One rocking latch must hold up to three short tools in the handle of a multitool, both open and shut, and let go under one finger at no more than 25 N. We need 200,000 a year.

Take its pivot pin, 2.94 mm in diameter, as datum, with x toward the tail. The tools turn side by side on a pivot at (11.7, 6.35). Their bases are rounds of 6.5 mm radius, each with a notch that faces the latch when the tool is open. At 5.3 mm from the tool pivot the notch runs from 1.8 mm before the pivot to 0.7 mm past it. Its flanks open outward at 2° and 8°, and its floor is at 4.8 mm. Shut tools rest on the latch 2.5 mm above the pin. Each base then turns a flat toward the latch, 4.73 mm from the tool pivot and falling toward the tail at 19°, by which the latch holds the tool down.

The handle walls are 8.2 mm apart inside and 10.2 mm outside. Their edges lie at y = -0.55 from x = -19 to -6. A spring bears at (-9.9, -1.8) and pushes toward -y with roughly 10 to 17 N. An open tool can load the latch with 380 N along x. Expect rain and grit.

The finger's force sets the lever. With 17 N of spring at 9.9 mm, a pad that ends 18 mm from the pin releases at about 9 N there and 14 N in its middle.

The other arm carries a lip that fits the notch's two tapers. It wedges 1.2 mm deep and stops 0.5 mm short of the floor, so the flanks take up the play. At the flank nearer the pin the base's round leaves only 0.93 mm of that depth. After the lip's 0.3 mm corner radius, about 0.65 mm bears on a 2 mm thick tool: 380 / 1.3 = 290 MPa.

The body is 7.9 mm wide, to rock freely between the walls. The pad widens to 10.2 mm and lands on the wall edges 1.5° after the lip clears the bases, so a hard thumb can't overbend the spring. Five ribs between six grooves give grip. The pad stands about 1 mm proud of the handle, so a fist right on it can release a tool.

Two widths and a ribbed profile suit metal injection moulding. I use 420 stainless at 50 HRC, with a honed bore and a black finish.

The part in OpenSCAD (millimetres):

```openscad
// Latch.

$fn = 96;
eps = 0.01;

function polar(r, angle, about = [0, 0]) = about + r * [cos(angle), sin(angle)];

function turned(point, angle) = polar(norm(point), atan2(point.y, point.x) + angle);

JAW_HALF = 4;
SHEET = 1;
CHANNEL = 2 * JAW_HALF + 0.2;
WALL_Z = CHANNEL / 2 + SHEET;
WEB_Y = -9;
TAIL = [90, 0.8];
LATCH_PIN = [78.3, -5.55];
PAD_STOP = -6.1;
SPRING_T = 1.2;
SPRING_Y = WEB_Y + SHEET + SPRING_T / 2;
SPRING_ROOT = [45, SPRING_Y];
SPRING_BENT = 4.2;
SPRING_TOUCH = polar(SPRING_T / 2, SPRING_BENT - 90, polar(-1, SPRING_BENT, polar(24.3, SPRING_BENT, SPRING_ROOT)));
CAM_R = 6.5;
CAM_FLAT = 5.3;
NOTCH = [-1.8, 0.7];
BOSS_R = 2.5;
LIP_R = 0.3;
TAPER = [-2, 8];
function flank(k, r) = [NOTCH[k] + (r - CAM_FLAT) * tan(TAPER[k]), -r];
REACH = TAIL - LATCH_PIN;
LATCH_W = CHANNEL - 0.3;
LATCH_HOLE = 3;
LIP = REACH.y - CAM_FLAT;
LATCH_SPARE = 1.5;  // pressed so many degrees past the cams, the pad lands on the walls
PAD_START = -7;
LATCH_LIFT = asin((CAM_R + LIP) / norm(REACH)) - atan2(REACH.y, REACH.x);
LATCH_HEEL = turned(SPRING_TOUCH - LATCH_PIN, LATCH_LIFT);
function lip(k, r, corner) = [REACH.x + flank(k, r).x, REACH.y - r, corner];
// corners as [x, y] or [x, y, radius]
LATCH = [
    [-18, -4.6, 0.5], [-2, -3.1, 5], lip(1, 8.15, 0.6), lip(1, CAM_FLAT, LIP_R), lip(0, CAM_FLAT, LIP_R), lip(0, 6.65, 0.2),
    [0, 0.3], [-3, -1.2], [-8.5, -2.1], LATCH_HEEL, [-11.5, -2.3], [-18.2, -3.5, 0.4]
];
RIB_START = [-16.3, -4.55];
RIB_PITCH = 2.1;
RIB_SLOPE = 5.4;
RIBS = 6;
RIB_GAP = 1;

function xy(c) = [c.x, c.y];

// arc of radius r that rounds corner c between its neighbours a and b
function arc(a, c, b, r) =
    let (
        u = (a - c) / norm(a - c),
        v = (b - c) / norm(b - c),
        half = acos(u * v) / 2,
        centre = c + (u + v) / norm(u + v) * r / sin(half),
        start = c + u * r / tan(half) - centre,
        from = atan2(start.y, start.x),
        sweep = sign(cross(c - a, b - c)) * (180 - 2 * half),
        steps = ceil(abs(sweep) * $fn / 360)
    )
    [for (i = [0 : steps]) polar(r, from + sweep * i / steps, centre)];

module outline(corners) {
    n = len(corners);
    polygon([
        for (i = [0 : n - 1])
            let (c = corners[i])
            each len(c) > 2
                ? arc(xy(corners[(i + n - 1) % n]), xy(c), xy(corners[(i + 1) % n]), c[2])
                : [c]
    ]);
}

module side() {
    linear_extrude(height = 2 * WALL_Z, center = true)
        difference() {
            union() {
                outline(LATCH);
                circle(r = BOSS_R);
            }
            circle(d = LATCH_HOLE);
            for (k = [0 : RIBS - 1])
                translate(polar(k * RIB_PITCH, RIB_SLOPE, RIB_START))
                    circle(d = RIB_GAP);
        }
}

// the pad is as wide as the walls
module pad() {
    rotate([0, 0, LATCH_LIFT + LATCH_SPARE])
        translate([PAD_START - 15, PAD_STOP - LATCH_PIN.y - 5, -WALL_Z - eps])
            cube([15, 5, 2 * (WALL_Z + eps)]);
}

module widths() {
    cube([60, 60, LATCH_W], center = true);
    pad();
}

intersection() {
    side();
    widths();
}
```
